- The height-adjustable head of a press that snaps retaining rings into two compacts at once.
- Datum: the plate's top, midway between the punches; x toward the columns, z up.
- Two air cylinders stand on top at x 0, y ±56: noses M30×1.5, 22 long. Each pushes the plate up with 750 N.
- Two 25 mm columns at x 121, y ±56. Bush housings on top slide on them, with four screws M6 each on a 54 mm square.
- Lead nut at x 121, y 0: body 25.95 mm, four M5 screws on a 38 mm circle. It takes the vertical force.
- Ring gauges hang below by M6 studs at x 50, y 20 and -92.
- A sensor holder on top has M5 threads at x -14 and 30, y -103; its M18 sensor points down at x 8, y -121.
- Splashes; wiped daily.
- 40 a year.

Both punches push up 121 mm from the columns, so the plate is a cantilever with 1500 × 121 = 181,500 N mm at its root.

One piece of 6061 plate, milled, tumbled and painted, carries everything, so punches, gauges and guides keep their places when the height is set.

- **Thickness 24 mm:** it takes the cylinders' full 22 mm noses in thread. Through the column and nut holes 160 mm of width remains: 181,500 / (160 × 24² / 6) = 11.8 N/mm².
- **Column holes 27 mm:** 1 mm clear all round, so only the bushes guide.
- **26 mm hole with four M5 threads:** it seats the lead nut midway between the columns, where its pull is even. The nut has only 0.05 mm of play there, so this hole and all threads are masked before painting.
- **M6 threads** take the housings from above and the gauges from below.
- **Half-round notch, 24 mm, in the edge:** the M18 sensor looks down through it. Two 5.5 mm holes beside it let the holder be screwed on from below.

The plate measures 216 × 240, with corners rounded 20 mm.

The part in FreeCAD (millimetres):

```python
"""Press plate. Its top is z = 0."""

import math
import FreeCAD as App
import Part
from FreeCAD import Vector

UP = Vector(0, 0, 1)
DOWN = Vector(0, 0, -1)
PITCH = {3: 0.5, 4: 0.7, 5: 0.8, 6: 1, 8: 1.25, 10: 1.5, 12: 1.75, 20: 2.5}
G38 = 16.66
TAP_DRILL = {3: 2.5, 4: 3.3, 5: 4.2, 6: 5, 8: 6.8, 10: 8.5, 12: 10.2, G38: 15.25}
CLEARANCE = {3: 3.4, 4: 4.5, 5: 5.5, 6: 6.6, 8: 9, 10: 11, 12: 13.5}


def grid(xs, ys, z=0):
    return [Vector(x, y, z) for x in xs for y in ys]


def pair(size):
    return (-size / 2, size / 2)


def circle(d, count, start=0, z=0):
    turns = [math.radians(start + 360 * k / count) for k in range(count)]
    return [Vector(d / 2 * math.cos(a), d / 2 * math.sin(a), z) for a in turns]


def moved(offset, points):
    return [offset + p for p in points]


LANES = pair(112)
PRESS_T = 24
PRESS_X = (-49, 167)
PRESS_W = 240
COLUMN_X = 121
COLUMN_D = 25
HOUSING_SCREWS = grid(pair(54), pair(54))
LEAD_NUT_SCREWS = circle(38, 4, 45)
PRESS_NOSE = 30
GAUGE_AT = Vector(50, -36, -PRESS_T)
HOLDER_AT = Vector(8, -PRESS_W / 2 - 1, 0)
HOLDER_SCREWS = grid(pair(44), [18])


def holes(shape, d, points, way, depth):
    return shape.cut([Part.makeCylinder(d / 2, depth, p, way) for p in points])


def tapped(shape, m, points, way, depth):
    """Blind threads, drilled three pitches deeper."""
    shape = holes(shape, m, points, way, depth)
    return holes(shape, TAP_DRILL[m], points, way, depth + 3 * PITCH[m])


part = Part.makeBox(PRESS_X[1] - PRESS_X[0], PRESS_W, PRESS_T,
                    Vector(PRESS_X[0], -PRESS_W / 2, -PRESS_T))
upright = [e for e in part.Edges if abs(e.Length - PRESS_T) < 1e-6]
part = part.makeFillet(20, upright)

part = holes(part, PRESS_NOSE, grid([0], LANES), DOWN, PRESS_T)
part = holes(part, COLUMN_D + 2, grid([COLUMN_X], LANES), DOWN, PRESS_T)
part = holes(part, 6, [p for y in LANES for p in moved(Vector(COLUMN_X, y, 0), HOUSING_SCREWS)], DOWN, PRESS_T)
part = holes(part, 26, [Vector(COLUMN_X, 0, 0)], DOWN, PRESS_T)
part = tapped(part, 5, moved(Vector(COLUMN_X, 0, 0), LEAD_NUT_SCREWS), DOWN, 13)
part = holes(part, CLEARANCE[5], moved(HOLDER_AT, HOLDER_SCREWS), DOWN, PRESS_T)
part = holes(part, 24, [HOLDER_AT], DOWN, PRESS_T)
part = holes(part, 6, moved(GAUGE_AT, grid([0], LANES)), UP, PRESS_T)

result = part
Part.show(result)
```
